- Fingers turn this part to set the width of a pair of dividers.
- It runs on a fixed M5 x 0.8 screw. One turn moves the points up to 4.7 mm, and users must be able to set 0.25 mm.
- Datum: the rear face of a loose sleeve, 9 mm across with a 5.2 mm bore, which this part pushes along the screw.
- With the tool shut, an end stop stands 41.8 mm behind the datum; at least 27.1 mm of that must remain as travel.
- A leg's face lies 6 mm below the screw's axis. The leg's edge comes to 0.8 mm in front of the datum, and fingertips need room there.
- Thrust: up to 14 N while it is turned, about 70 N when the tool is pressed down. Users may force it with 0.4 N·m.
- Bench use, oily or sweaty fingers. 50,000 a year.

The fine setting asks for a large rim. At 18 mm diameter, 0.25 mm at the points is 0.25 / 4.7 x 56.5 = 3 mm of finger movement. A diamond knurl, 0.25 mm deep, gives grip with oily fingers.

A wheel right against the sleeve would run less than 1 mm from the leg's edge. I put a hub in front, 9 mm across like the sleeve and 4.5 mm long, so fingertips get about 5 mm. The wheel is 5.5 mm wide, which makes the nut 10 mm long and leaves 31.8 mm of travel. The thread runs right through, two diameters long, with a 6 mm countersink at each end so that it starts easily on the screw.

Wheel, hub and thread share one axis, so I turn and tap the nut from free-cutting steel bar. The wheel's face needs a second chucking. It is blackened.

CAD program (CadQuery, mm):

```python
"""Adjusting nut."""

from math import pi
import cadquery as cq

SCREW_D = 5
SLEEVE_D = 9
HUB_L, WHEEL_D, WHEEL_W, WHEEL_EDGE = 4.5, 18, 5.5, 0.5
MOUTH_D = 6  # countersink at each end of the thread
NUT_L = HUB_L + WHEEL_W
EDGE = 0.3
KNURL_PITCH, KNURL_ROW, KNURL_DEPTH = 1.5, 1.2, 0.25
DIAMOND_W, DIAMOND_L = 1.2, 2.7


def knurl(d, start, end):
    """The diamonds that are rolled into a grip between two heights, in staggered rows."""
    count, rows = round(pi * d / KNURL_PITCH), int((end - start) / KNURL_ROW) - 1
    first = (start + end - (rows - 1) * KNURL_ROW) / 2
    mouth = [
        cq.Vector(d / 2, y, z)
        for y, z in ((DIAMOND_W / 2, 0), (0, DIAMOND_L / 2), (-DIAMOND_W / 2, 0), (0, -DIAMOND_L / 2))
    ]
    tip = cq.Vector(d / 2 - KNURL_DEPTH, 0, 0)
    outlines = [mouth] + [[mouth[i - 1], mouth[i], tip] for i in range(4)]
    faces = [cq.Face.makeFromWires(cq.Wire.makePolygon(points, close=True)) for points in outlines]
    diamond = cq.Solid.makeSolid(cq.Shell.makeShell(faces))
    return [
        diamond.moved(cq.Location((0, 0, first + row * KNURL_ROW), (0, 0, 1), 360 * (k + row / 2) / count))
        for row in range(rows)
        for k in range(count)
    ]


wheel = (
    cq.Workplane("XY", origin=(0, 0, HUB_L))
    .circle(WHEEL_D / 2)
    .extrude(WHEEL_W)
    .edges("%CIRCLE")
    .chamfer(WHEEL_EDGE)
)
sleeve = cq.Workplane("XY").circle(SLEEVE_D / 2).extrude(HUB_L).faces("<Z").edges().chamfer(EDGE)

nut = (
    wheel.union(sleeve)
    .faces(">Z")
    .workplane(origin=(0, 0, NUT_L))
    .cskHole(SCREW_D, MOUTH_D, 90)
    .faces("<Z")
    .workplane(origin=(0, 0, 0))
    .cskHole(SCREW_D, MOUTH_D, 90)
)
nut = nut.cut(cq.Workplane("XY").newObject(knurl(WHEEL_D, HUB_L, NUT_L)))

result = nut
```
